Your part gives a garden robot's drive wheel its grip on wet grass. The axle runs 110 mm above the lawn. Each wheel carries about 55 N and is driven with up to 8 N m, in both directions.

The rim is a glass-filled polypropylene moulding. Measured outward from a plane 2 mm inside its inner end, its barrel runs from 2 to 51 mm, with a radius of 95 falling to 94.5 mm. It then steps down to a lip of radius 88.5 mm, which ends at 54.5 mm. At its inner end the barrel is open, with an inside radius of 91.5 mm. Eighteen keys, 3.6 mm wide and 1.8 mm high, run along it from 2 to 46.5 mm, evenly spaced.

Keep within a radius of 114 mm and between -5 and 60 mm along the axle. Expect sun, mud and hosing. 100,000 a year.

Grip on wet grass comes from lugs that sink in, and the tyre must never creep on its rim. At 100,000 a year, gluing or stretching tyres on by hand costs too much, so I mould TPE straight over the finished rim.

The rim's keys carry the torque: 8 N m at 95 mm is 84 N, under 5 N for each of the 18. The tyre also wraps both ends of the barrel, so it can't walk off sideways.

The body is about 7 mm thick, to a radius of 102 mm. Lugs rise 8 mm more, to the 110 mm that the axle height asks for. They stand in three rows of 18, and the middle row is offset by half a pitch, so another lug bites every 10 degrees. Each tapers to about 4.5 mm at its tip, to dig in and shed mud, and has a blended root against tearing. The flanks have draft away from the tyre's middle. Slides in the mould form the gaps between the middle lugs.

The model, in build123d:

```python
"""Tyre."""

import functools
import math
from build123d import *

DRAFT = 1
FIT_DRAFT = 0.6
TYRE_W = 56
TYRE_R = 102
LUG_R = 110
LUGS = 18
LUG_ROOT, LUG_TIP, EDGE_LUG, MID_LUG, LUG_START = 12.8, 4.5, 13, 28, 180 / LUGS
LUG_SECTION = [(TYRE_R - 3, -LUG_ROOT / 2), (LUG_R, -LUG_TIP / 2, 0.8), (LUG_R, LUG_TIP / 2, 0.8), (TYRE_R - 3, LUG_ROOT / 2)]
LUG_BLEND = 2.5
RIM_FACE = 54.5
RIM_R = 88.5
BARREL_R = 95
RIM_WALL = 3.5


def lean(height, draft):
    return abs(height) * math.tan(math.radians(draft))


def rect(x, y, length, width, radius=0):
    return [(x + i * length / 2, y + j * width / 2, radius) for i, j in ((-1, -1), (1, -1), (1, 1), (-1, 1))]


def flip(corners, side):
    return [(c[0], side * c[1], *c[2:]) for c in corners]


def outlines(corners, levels, least=0.4):
    """One closed wire for each level (z, inset): the outline moved inward, its corners rounded about the same centres, and none to less than least."""
    points = [Vector(c[0], c[1]) for c in corners]
    hand = math.copysign(1, sum(a.cross(b).Z for a, b in zip(points, points[1:] + points[:1])))
    wires = []
    for z, inset in levels:
        bends = []
        for k, point in enumerate(points):
            a, b = (point - points[k - 1]).normalized(), (points[(k + 1) % len(points)] - point).normalized()
            turn = math.atan2(a.cross(b).Z, a.dot(b))
            at = point + Vector(-a.Y - b.Y, a.X + b.X) * (hand * inset / (1 + a.dot(b))) + Vector(0, 0, z)
            if len(corners[k]) < 3 or not corners[k][2]:
                bends.append([at])
                continue
            convex = hand * math.copysign(1, turn)
            radius = max(corners[k][2], least + max(convex * level[1] for level in levels)) - convex * inset
            run, rise = radius * math.tan(abs(turn) / 2), radius * (1 / math.cos(turn / 2) - 1)
            bends.append([at - a * run, at + (b - a).normalized() * rise, at + b * run])
        edges = []
        for bend, following in zip(bends, bends[1:] + bends[:1]):
            edges += [Edge.make_three_point_arc(*bend)] if len(bend) == 3 else []
            edges.append(Edge.make_line(bend[-1], following[0]))
        wires.append(Wire(edges))
    return wires


def stack(corners, levels, at=Plane.XY, least=0.4):
    """A solid through the outline at each level (z, inset)."""
    return Solid.make_loft(outlines(corners, levels, least), ruled=True).moved(at.location)


def prism(corners, z0, z1, draft=DRAFT, inset=0, at=Plane.XY, least=0.4):
    """The outline at z0, drawn to z1 with draft."""
    if draft:
        return stack(corners, [(z0, inset), (z1, inset + lean(z1 - z0, draft))], at, least)
    return Solid.extrude(Face(outlines(corners, [(z0, inset)], least)[0]), (0, 0, z1 - z0)).moved(at.location)


def across(profile, inset=0, y0=-300, y1=300, least=0.4):
    """A side view (x, z, radius), drawn through from y0 to y1."""
    return prism(profile, -y0, -y1, 0, inset, Plane.XZ, least)


def turned(profile, x=0, y=0):
    """A profile (r, z, radius) revolved about the upright through x, y."""
    return Solid.revolve(Face(outlines(profile, [(0, 0)])[0]).moved(Plane.XZ.location), 360, Axis.Z).moved(Pos(x, y))


def common(*shapes):
    """What all the shapes share, as one solid."""
    return functools.reduce(lambda a, b: Compound(a.intersect(b).solids()), shapes)


def around(shape, count, start=0):
    return [shape.rotate(Axis.Z, start + k * 360 / count) for k in range(count)]


def rim_outside():
    """The faces that the tyre is moulded on, from the rim's face to the end of its barrel."""
    return [(RIM_R, RIM_FACE), (RIM_R + 0.1, RIM_FACE - RIM_WALL + 1), (RIM_R + 1.1, RIM_FACE - RIM_WALL), (BARREL_R - 0.5, RIM_FACE - RIM_WALL, 1.5), (BARREL_R, 2)]


def rim_keys():
    return around(prism(rect(BARREL_R, 0, 3.6, 3.6, 0.5), 2, RIM_FACE - 8, 0.6), LUGS, LUG_START)


def rim_envelope():
    """The rim as the tyre's mould holds it: solid, with its keys."""
    return turned([(0, RIM_FACE), *rim_outside(), (0, 2)]).fuse(*rim_keys()).clean()


def lug(z0, z1, slope0, slope1):
    """A tread block from z0 to z1 across the tyre; its ends slope by so much. Its flanks have draft away from the tyre's middle."""
    middle = TYRE_W / 2
    places = [z0, middle, z1] if z0 < middle < z1 else [z0, z1]
    root = [(TYRE_R - 3, LUG_ROOT / 2 + 3), (TYRE_R - 1.2, LUG_ROOT / 2 + 3), (TYRE_R - 0.4, LUG_ROOT / 2 - 1, LUG_BLEND)]
    block = stack([*flip(root, -1), *LUG_SECTION[1:3], *root[::-1]], [(z, lean(z - middle, FIT_DRAFT)) for z in places])
    return common(block, across([(TYRE_R - 4, z0 - 0.01), (LUG_R + 1, z0 + slope0), (LUG_R + 1, z1 - slope1), (TYRE_R - 4, z1 + 0.01)]))


with BuildPart() as tyre:
    add(turned([(BARREL_R - 3, 0), (TYRE_R - 0.8, 0, 1.5), (TYRE_R, TYRE_W / 2), (TYRE_R - 0.8, TYRE_W, 1.5),
                (RIM_R + 0.3, TYRE_W), (RIM_R, RIM_FACE), (RIM_R - 1, RIM_FACE - 1), (BARREL_R - 3.1, 2)]))
    add(around(lug(0.3, EDGE_LUG + 3, 1, 5), LUGS, LUG_START) + around(lug(TYRE_W - EDGE_LUG - 3, TYRE_W - 0.3, 5, 1), LUGS, LUG_START))
    add(around(lug((TYRE_W - MID_LUG) / 2 - 3, (TYRE_W + MID_LUG) / 2 + 3, 5, 5), LUGS))
    add(rim_envelope(), mode=Mode.SUBTRACT)

result = tyre.part
```
